Behind a robot's foot, a box takes the cabinet's cables. This part is its back and two sides. Positions are (across, up) from the centre of the back's outer face.
- Sockets: cut-outs 35 × 86 at (−15, 35) and 35 × 66 at (45, 35); M4 screws on 32 × 103 and 32 × 83.
- Hatch at (20, −58), M4 screws on 102 × 40; an 80 × 50 circuit board comes out with it.
- M12 air union at (−55, −50); M5 earth stud at (−70, 70).
- Robot foot: a boss 186 wide, with flats from 60 to 89 mm forward of the back; M5 threads in both, 80 mm forward, at heights −76, 2 and 80.
- A frame 186.6 wide and 196 high closes the other sides; its rear corners have 2.5 mm radii.
- Free height: −100 to 101.
- Splash, and the pull of plugged cables. 300 a year.

One sheet with two bends gives the back and both sides without a seam at the sockets. I laser-cut it from 2.5 mm DC01, which bends and welds well, and paint it. All the openings are cut flat, before bending.

The inside is 186.8 mm wide, so the sides slip over the 186 mm boss with 0.4 mm on each side. They reach 88 mm forward and overlap the flats by 28 mm, where three 5.5 mm holes a side take the screws. The inside bends have 2.5 mm radii to match the frame's corners, and the height of 196 mm ends flush with it for welding.

A 2.5 mm sheet is too thin for good M4 threads, so the twelve socket and hatch screws get clinch nuts in 5.4 mm holes. The earth stud is clinched into its 5 mm hole before painting, and masked together with the seat round it on the inside: paint there could leave the box without its earth. The hatch window is 86 × 56 mm, which leaves 3 mm round the circuit board.

The part in build123d (millimetres):

```python
"""Connector box. The box's back and sides; the sides reach over the flats of the boss."""

from build123d import *

CLEAR = {3: 3.4, 4: 4.5, 5: 5.5, 6: 6.6, 8: 9, 10: 11, 12: 13.5}
BOSS_W = 186
BOSS_TOP = 218
BOSS_SEAT_X = 150
EARTH_Y, EARTH_Z, EARTH_STUD = -70, (190, 160), (5, 10)  # earth stud of the box and earth screw of the base
BOX_X, BOX_BOTTOM, BOX_T, BOX_BEND = 240, 22, 2.5, 2.5
BOX_PLAY = 0.8
BOX_SCREW_X, BOX_SCREW_Z = 160, (44, 122, 200)
POWER_SOCKET = dict(y=-15, cut=(35, 86), holes=(32, 103))  # size 16 B heavy-duty housing
SIGNAL_SOCKET = dict(y=45, cut=(35, 66), holes=(32, 83))  # size 10 B heavy-duty housing
SOCKET_Z = 155
BOX_AIR = (-55, 70)
BOARD_AT = (20, 62)
HATCH_WINDOW = (86, 56)
HATCH_SCREWS = (102, 40)
HATCH_CORNER = 4
CLINCH_HOLE = 5.4
AIR_M = 12
DOWN = (Align.CENTER, Align.CENTER, Align.MAX)


def near(x=0, y=0, z=0):
    """A plane that looks toward -y; its own x and y are x and z."""
    return Plane((x, y, z), x_dir=(1, 0, 0), z_dir=(0, -1, 0))


def rear(x=0, y=0, z=0):
    """A plane that looks toward +x; its own x and y are y and z."""
    return Plane((x, y, z), x_dir=(0, 1, 0), z_dir=(1, 0, 0))


def corners(width, height, x=0, y=0):
    return [(x + i * width / 2, y + j * height / 2) for i, j in ((-1, -1), (1, -1), (1, 1), (-1, 1))]


def spots(plane, points):
    return Locations(*[plane.location * Pos(*point) for point in points])


def drilled(plane, points, diameter, depth):
    with spots(plane, points):
        Cylinder(diameter / 2, depth, align=DOWN, mode=Mode.SUBTRACT)


def outline(points, rounds=()):
    """A flat polygon; rounds are (corner, radius)."""
    with BuildSketch(mode=Mode.PRIVATE) as shape:
        with BuildLine():
            Polyline(*points, close=True)
        make_face()
        for corner, radius in rounds:
            fillet(shape.vertices().sort_by_distance((*points[corner], 0))[0], radius)
    return shape.sketch


BOX_W, BOX_H, BOX_MIDDLE = BOSS_W + BOX_PLAY + 2 * BOX_T, BOSS_TOP - BOX_BOTTOM, (BOSS_TOP + BOX_BOTTOM) / 2
BOX_SIDE, BOX_ROUND = BOX_X - BOSS_SEAT_X - 2, BOX_BEND + BOX_T
SOCKETS = [(socket, (socket["y"], SOCKET_Z - BOX_MIDDLE)) for socket in (POWER_SOCKET, SIGNAL_SOCKET)]
BOX_SOCKET_HOLES = [p for socket, centre in SOCKETS for p in corners(*socket["holes"], *centre)]
BOX_HATCH, BOX_EARTH = (BOARD_AT[0], BOARD_AT[1] - BOX_MIDDLE), (EARTH_Y, EARTH_Z[0] - BOX_MIDDLE)
BOX_HATCH_HOLES = corners(*HATCH_SCREWS, *BOX_HATCH)
BOX_AIR_HOLE, BOX_AIR_D, SOCKET_CORNER = (BOX_AIR[0], BOX_AIR[1] - BOX_MIDDLE), AIR_M + 0.5, 2


def box_openings():
    with BuildSketch(mode=Mode.PRIVATE) as shape:
        for socket, centre in SOCKETS:
            with Locations(centre):
                RectangleRounded(*socket["cut"], SOCKET_CORNER)
        with Locations(BOX_HATCH):
            RectangleRounded(*HATCH_WINDOW, HATCH_CORNER)
        for points, diameter in ((BOX_SOCKET_HOLES + BOX_HATCH_HOLES, CLINCH_HOLE), ([BOX_EARTH], EARTH_STUD[0]), ([BOX_AIR_HOLE], BOX_AIR_D)):
            with Locations(*points):
                Circle(diameter / 2)
    return shape.sketch


def channel(width, depth):
    """The section of a sheet with two bends; its outer back is y = 0 and its flanges point to -y."""
    half = [(width / 2, 0), (width / 2, -depth), (width / 2 - BOX_T, -depth), (width / 2 - BOX_T, -BOX_T)]
    return outline(half + [(-x, y) for x, y in half[::-1]], [(0, BOX_ROUND), (7, BOX_ROUND), (3, BOX_BEND), (4, BOX_BEND)])


with BuildPart() as part:
    extrude(near().location * channel(BOX_W, BOX_SIDE), BOX_H / 2, both=True)
    extrude(box_openings(), BOX_T, dir=(0, 0, -1), mode=Mode.SUBTRACT)
    drilled(rear(BOX_W / 2), [(z - BOX_MIDDLE, BOX_SCREW_X - BOX_X) for z in BOX_SCREW_Z], CLEAR[5], BOX_W)

result = part.part
```
